This is the cross beam of a hanging paver clamp. It joins two guide tubes and carries everything from two chains. Heights are above the guide tubes' tops, and lengths are from the beam's middle.

- Guide tubes, 100 mm wide, are welded underneath at ±310 mm.
- Chain lugs stand on top at ±225 mm and pull up 2.8 kN each. Their feet need a flat from 25 mm on one side of the centreline (the bedding side) to 41 mm on the other.
- A valve block is screwed to the bedding side with two M6 screws, at −91 and −55 mm, 49 mm up.
- A fitting with a 22 mm shank crosses the beam at −110 mm, 27 mm up. Its shank allows a width of 101 mm.
- Chains pull sideways with up to 10 kN, in opposite directions, at +130 and +170 mm.
- End plates, 5 mm thick, finish flush with the guides' outer faces. Each holds an open socket tube, 80 mm wide, 60 mm high and 3 mm thick, which reaches 90 mm into the beam at mid-height.
- Outdoor use; 200 a year.

A closed section suits a beam that is welded on every face, so I saw it from 100 × 80 × 6 mm hollow section in S355. Strength doesn't set the size. The lifting moment is 2.8 kN × 85 mm = 238 Nm, about 5 MPa in this section. The sideways chains, 40 mm apart, make a couple of 10 kN × 40 mm = 400 Nm, which bends it by at most about 7 MPa.

The faces do set it. With 9 mm corner radii, a 100 mm width leaves a flat of ±41 mm, just what the lug feet need, and it stays inside the fitting's 101 mm. The 6 mm wall gives the M6 screws a full diameter of thread, so the valve block needs no nuts inside the tube.

At 710 mm long, plus two 5 mm end plates, it ends flush with the guides at ±360 mm. Its 88 × 68 mm bore clears the socket tubes by 4 mm all round. A 23 mm hole passes through both side walls for the fitting. An 8 mm vent in the wall opposite the valve block serves the zinc bath, since the beam is plated after welding.

A 10 mm hole in the underside drains the beam. Without it, rain that gets in through the sockets could stand 7 mm deep on the floor, up to the sockets' bore. The hole is at −50 mm, because a hose that moves with the clamp passes close under the middle.

CAD program (build123d, mm):

```python
"""Spine: the cross beam. The origin is the beam's centre, 40 mm above the guide tubes' tops; Y runs along the beam, and the bedding side is at -X."""

from build123d import *

INSIDE_HEIGHT, TIP_Z = 110, 15
GUIDE_H = 120
GUIDE_Z = TIP_Z + INSIDE_HEIGHT + GUIDE_H / 2
DECK_Z = GUIDE_Z + GUIDE_H / 2
SPINE_L = 710
SPINE_W = 100
SPINE_H = 80
SPINE_WALL = 6
SPINE_R = 9
SPINE_VENT_D, SPINE_VENT_Y, SPINE_VENT_UP = 8, 76, 14
SPINE_DRAIN_D, SPINE_DRAIN_Y = 10, -50
SPINE_Z = DECK_Z + SPINE_H / 2
BLOCK_AT = (-SPINE_W / 2, -135, 223)
CAVITY_Z = 49
OUTLET_Y = 25
BLOCK_SCREWS = (44, 80)
BLOCK_SCREW_Z = 71
BULKHEAD_D = 22
UP = (Align.CENTER, Align.CENTER, Align.MIN)
X, Y, Z = Vector(1, 0, 0), Vector(0, 1, 0), Vector(0, 0, 1)


def at(point, way=Z, across=None):
    """A place whose z points along way, and whose x points along across."""
    way = Vector(way).normalized()
    across = Vector(across or (Y if abs(way.X) > 0.9 else X))
    return Location(Plane(Vector(point), across - way * across.dot(way), way))


def hollow_section(plane, w, h, wall, r, length):
    with BuildPart() as tube:
        with BuildSketch(plane):
            RectangleRounded(w, h, r)
            if r > wall:
                RectangleRounded(w - 2 * wall, h - 2 * wall, r - wall, mode=Mode.SUBTRACT)
            else:
                Rectangle(w - 2 * wall, h - 2 * wall, mode=Mode.SUBTRACT)
        extrude(amount=length / 2, both=True)
    return tube.part


_, y, z = BLOCK_AT
with BuildPart() as spine:
    add(hollow_section(Plane.ZX, SPINE_H, SPINE_W, SPINE_WALL, SPINE_R, SPINE_L))
    with Locations(at((0, y + OUTLET_Y, z + CAVITY_Z - SPINE_Z), X)):
        Cylinder((BULKHEAD_D + 1) / 2, SPINE_W, mode=Mode.SUBTRACT)
    with Locations([at((0, y + s, z + BLOCK_SCREW_Z - SPINE_Z), -X) for s in BLOCK_SCREWS]):  # M6 for the valve block
        Cylinder(6 / 2, SPINE_W, align=UP, mode=Mode.SUBTRACT)
    with Locations(at((0, SPINE_VENT_Y, SPINE_VENT_UP), X)):
        Cylinder(SPINE_VENT_D / 2, SPINE_W, align=UP, mode=Mode.SUBTRACT)
    with Locations(at((0, SPINE_DRAIN_Y, 0), -Z)):  # drain in the underside, clear of the hose below the middle
        Cylinder(SPINE_DRAIN_D / 2, SPINE_H, align=UP, mode=Mode.SUBTRACT)

result = spine.part
```
